Background: at each end of a ball-guide carriage, the balls must leave the loaded row, turn back and enter a return bore. This part does that on both sides of the rail, in either direction of travel. Heights are from the bed, widths from the rail's middle, depths from the carriage body's end face.

- Body: loaded rows at ±6.15 mm, return bores at ±10.75 mm, all 5.9 mm high; seats 3 mm wide, 0.8 mm deep at ±7.3 mm, 10.3 mm high, with M1.6 threads behind.
- Balls: 2.381 mm.
- Rail: 12 × 8 mm, round grooves at the rows, with a 0.9 mm slot at each root to ±4 mm.
- Inner guides: 2.5 mm wide, 3.8 mm high, 1.4 mm deep, at ±8.45 mm.
- Retaining wires: 0.4 mm, arriving at ±4.5 mm, turning out to ±7.2 mm at 4.4 mm depth, then 2.2 mm down.
- A flat seal covers the outer face; oil enters there.
- Room: 27 mm wide, 2.5 to 13 mm high, 6 mm deep.
- 200,000 a year.

A shape this intricate, at 200,000 a year, calls for injection moulding. PA6-GF30 is stiff enough to hold the ball path. The mould pulls along the rail, with 0.6° of draft.

Each turn is a half ring of 2.3 mm radius and 2.7 mm bore, 0.16 mm a side over the ball, open at the mating face. It is 3.65 mm deep, so a 4.8 mm cap keeps 0.5 mm behind the wire slots. A rounded scoop stands in each rail groove, at least 0.2 mm clear, and lifts the balls out. Its 0.5 mm nose lies in the root slot.

Bosses of 3.06 mm press into the body's seats, and pockets 0.06 mm under size grip the inner guides. Slots in the outer face, 0.5 mm wide and 0.8 mm deep, take the wires. Oil runs from a 2 mm hole along grooves in the mating face, which the body closes. Thick places are cored from the seal's side.

CAD program (FreeCAD, mm):

```python
"""Return cap. The mating face lies at y = 0, the seal's face at y = -CAP_T."""

import math

import FreeCAD as App
import Part
from FreeCAD import Vector

ROW_X, ROW_Z = 6.15, 5.9  # centre of the loaded row
TURN_R = 2.3
TURN_D = 2.7
TURN_X = ROW_X + TURN_R
RETURN_X = ROW_X + 2 * TURN_R
CHANNEL_W, CHANNEL_TOP, CHANNEL_R = 12.8, 8.4, 0.8
SEAT_D = 3
SCREW_X, SCREW_Z = 7.3, 10.3
CAP_W, CAP_T, CAP_TOP, CAP_BOTTOM = 26.4, 4.8, 12.6, 3.1
CAP_CORNER, CAP_FOOT_R, DRAFT = 1.3, 0.5, 0.6
NOTCH_W, NOTCH_H, NOTCH_DEPTH = 0.6, 1.4, 0.6  # in each side, at the mating face
SCOOP_R = 0.9
NOSE_X, NOSE_W, NOSE_DEPTH = 4.75, 0.5, 1.2  # the scoop's blunt nose lies in the wire channel, behind the balls
PRESS, LEAD_IN = 0.06, 0.2  # of the cap's bosses in the block and the guide's lugs in the cap
BOSS_D, BOSS_H, SCREW_CLEAR = SEAT_D + PRESS, 0.6, 1.8
OIL_D, OIL_Z = 2, 10.5
OIL_GROOVE_W, OIL_GROOVE_DEPTH = 0.6, 0.4
CORE_OUTS = [(3.7, 10.5, 3.2, 2), (10.7, 9.9, 2.6, 2.8)]  # x, z, width, height
CORE_OUT_DEPTH, CORE_OUT_R, CORE_OUT_FLOOR_R = 3.5, 0.7, 0.4
GUIDE_R, GUIDE_H, LUG_DEPTH, LUG_ROOM = 1.25, 3.8, 1.4, 0.1
GATE_ROOM_W, GATE_ROOM_H, GATE_ROOM_DEPTH = 1, 0.45, 0.7  # in the cap, for the guide's gate mark, either way up
WIRE_R = 0.8
WIRE_X, WIRE_HOOK_X, WIRE_SLOT, WIRE_SLOT_DEPTH = 4.5, 7.2, 0.5, 0.8
SIDES = (-1, 1)


def pair(shape):
    return [shape, shape.mirror(Vector(0, 0, 0), Vector(1, 0, 0))]


def block(x, z, w, h, depth, y=0):
    """A box centred on x and z, from y down into the cap."""
    return Part.makeBox(w, depth, h, Vector(x - w / 2, y - depth, z - h / 2))


def rod(x, z, d, depth, y=0):
    """A cylinder about x and z, from y down into the cap."""
    return Part.makeCylinder(d / 2, depth, Vector(x, y, z), Vector(0, -1, 0))


def outline(start, *steps):
    """A closed wire at y = 0. A step of one point is a line, one of two points an arc."""
    edges = []
    at = Vector(start[0], 0, start[1])
    for step in steps:
        points = [at] + [Vector(x, 0, z) for x, z in step]
        curve = Part.Arc(*points) if len(points) == 3 else Part.LineSegment(*points)
        edges.append(curve.toShape())
        at = points[-1]
    return Part.Wire(edges)


def rounded_rect(x, z, w, h, r):
    left, right, low, high = x - w / 2, x + w / 2, z - h / 2, z + h / 2
    m = r * (1 - math.sqrt(0.5))
    return outline(
        (left + r, low),
        [(right - r, low)],
        [(right - m, low + m), (right, low + r)],
        [(right, high - r)],
        [(right - m, high - m), (right - r, high)],
        [(left + r, high)],
        [(left + m, high - m), (left, high - r)],
        [(left, low + r)],
        [(left + m, low + m), (left + r, low)],
    )


def drafted(section, y, depth):
    """A solid from y to y + depth, its section given as a function of the inset."""
    inset = abs(depth) * math.tan(math.radians(DRAFT))
    start = section(0).translated(Vector(0, y, 0))
    end = section(inset).translated(Vector(0, y + depth, 0))
    return Part.makeLoft([start, end], True, True)


def top_edges(shape):
    return max(shape.Faces, key=lambda face: face.CenterOfMass.y).Edges


def cap_outline(inset):
    x, top, bottom = CAP_W / 2 - inset, CAP_TOP - inset, CAP_BOTTOM + inset
    corner = CAP_CORNER - (2 - math.sqrt(2)) * inset
    r = CAP_FOOT_R - inset
    m = r * (1 - math.sqrt(0.5))
    return outline(
        (-x + r, bottom),
        [(x - r, bottom)],
        [(x - m, bottom + m), (x, bottom + r)],
        [(x, top - corner)],
        [(x - corner, top)],
        [(-x + corner, top)],
        [(-x, top - corner)],
        [(-x, bottom + r)],
        [(-x + m, bottom + m), (-x + r, bottom)],
    )


def channel_outline(inset):
    return rounded_rect(0, 0, CHANNEL_W - 2 * inset, 2 * (CHANNEL_TOP - inset), CHANNEL_R - inset)


def scoop_outline(inset):
    r = SCOOP_R + inset
    return outline(
        (TURN_X, ROW_Z - r),
        [(TURN_X, ROW_Z + r)],
        [(ROW_X, ROW_Z + r)],
        [(ROW_X - r, ROW_Z), (ROW_X, ROW_Z - r)],
        [(TURN_X, ROW_Z - r)],
    )


def cap_opening():
    """The cap's room for the rail, with a scoop standing into each groove."""
    return drafted(channel_outline, 0, -CAP_T).cut(pair(drafted(scoop_outline, 0, -CAP_T)))


def ball_turn():
    """One turn of the cap with the pocket of its guide, about the turn's axis."""
    profile = outline(
        (0, -TURN_D / 2),
        [(-TURN_R, -TURN_D / 2)],
        [(-TURN_R - TURN_D / 2, 0), (-TURN_R, TURN_D / 2)],
        [(0, TURN_D / 2)],
        [(0, -TURN_D / 2)],
    )
    return (
        Part.Face(profile)
        .revolve(Vector(0, 0, 0), Vector(0, 0, 1), 180)
        .fuse(block(0, 0, 2 * GUIDE_R - PRESS, GUIDE_H - PRESS, LUG_DEPTH + LUG_ROOM))
        .fuse(block(0, 0, GATE_ROOM_W, GUIDE_H + 2 * GATE_ROOM_H, GATE_ROOM_DEPTH))
    )


def cap_pockets():
    """What is sunk into the cap under the seal: core-outs, and slots for the retainers' hooks"""
    pockets = []
    for x, z, w, h in CORE_OUTS:
        core_out = drafted(
            lambda inset: rounded_rect(x, z, w - 2 * inset, h - 2 * inset, CORE_OUT_R - inset),
            -CAP_T,
            CAP_T,
        ).common(block(x, z, 2 * w, 2 * h, 2 * CORE_OUT_DEPTH, CORE_OUT_DEPTH - CAP_T))
        pockets += pair(core_out.makeFillet(CORE_OUT_FLOOR_R, top_edges(core_out)))

    half = WIRE_SLOT / 2
    hook_x, hook_z = WIRE_HOOK_X - WIRE_R, ROW_Z - WIRE_R  # centre of the hook's bend
    outside, inside = (WIRE_R + half) * math.sqrt(0.5), (WIRE_R - half) * math.sqrt(0.5)
    slot_outline = outline(
        (WIRE_X, ROW_Z + half),
        [(hook_x, ROW_Z + half)],
        [(hook_x + outside, hook_z + outside), (WIRE_HOOK_X + half, hook_z)],
        [(WIRE_HOOK_X + half, CAP_BOTTOM)],
        [(WIRE_HOOK_X - half, CAP_BOTTOM)],
        [(WIRE_HOOK_X - half, hook_z)],
        [(hook_x + inside, hook_z + inside), (hook_x, ROW_Z - half)],
        [(WIRE_X, ROW_Z - half)],
        [(WIRE_X - half, ROW_Z), (WIRE_X, ROW_Z + half)],
    )
    slot = Part.Face(slot_outline.translated(Vector(0, -CAP_T, 0))).extrude(Vector(0, WIRE_SLOT_DEPTH, 0))

    # The slot's floor follows the wire's bend round the back of the nose
    bend_r = WIRE_X + WIRE_R - NOSE_X
    bend = Vector(WIRE_X + WIRE_R, WIRE_SLOT_DEPTH + bend_r - CAP_T, ROW_Z - half)
    floor = Part.makeBox(WIRE_R, WIRE_R, WIRE_SLOT, bend - Vector(WIRE_R, WIRE_R, 0)).cut(
        Part.makeCylinder(bend_r, WIRE_SLOT, bend)
    )
    return pockets + pair(slot.fuse(floor))


turn, pockets = ball_turn(), cap_pockets()
nose = block((NOSE_X + ROW_X) / 2, ROW_Z, ROW_X - NOSE_X, NOSE_W, CAP_T - NOSE_DEPTH, -NOSE_DEPTH)
cap = drafted(cap_outline, 0, -CAP_T).cut(cap_opening()).fuse(pair(nose))
for side in SIDES:
    cap = cap.cut(turn.translated(Vector(side * TURN_X, 0, ROW_Z)))

# Oil groove, from the oil hole under each boss to the return bores
under_boss = SCREW_Z - (BOSS_D + OIL_GROOVE_W) / 2
groove = (
    rod(SCREW_X, SCREW_Z, BOSS_D + 2 * OIL_GROOVE_W, OIL_GROOVE_DEPTH)
    .cut(block(SCREW_X, SCREW_Z + (OIL_GROOVE_W + BOSS_D) / 2, 2 * BOSS_D, BOSS_D, OIL_GROOVE_DEPTH))
    .fuse(
        [
            block(SCREW_X / 2, SCREW_Z, SCREW_X, OIL_GROOVE_W, OIL_GROOVE_DEPTH),
            block((SCREW_X + RETURN_X) / 2, under_boss, RETURN_X - SCREW_X, OIL_GROOVE_W, OIL_GROOVE_DEPTH),
            rod(RETURN_X, under_boss, OIL_GROOVE_W, OIL_GROOVE_DEPTH),
            block(RETURN_X, (under_boss + ROW_Z) / 2, OIL_GROOVE_W, under_boss - ROW_Z, OIL_GROOVE_DEPTH),
        ]
    )
    .removeSplitter()
)
notch = block(CAP_W / 2, SCREW_Z, 2 * NOTCH_W, NOTCH_H, NOTCH_DEPTH)
# Each boss stands on the floor of the groove
boss = rod(SCREW_X, SCREW_Z, BOSS_D, BOSS_H + OIL_GROOVE_DEPTH, BOSS_H)
boss = boss.makeChamfer(LEAD_IN, top_edges(boss))
screw_hole = rod(SCREW_X, SCREW_Z, SCREW_CLEAR, CAP_T + BOSS_H, BOSS_H)
oil_hole = rod(0, OIL_Z, OIL_D, CAP_T)
cap = (
    cap.cut(pair(groove))
    .cut(pair(notch))
    .fuse(pair(boss))
    .cut(pair(screw_hole) + [oil_hole])
    .cut(pockets)
    .removeSplitter()
)

result = cap
Part.show(result)
```
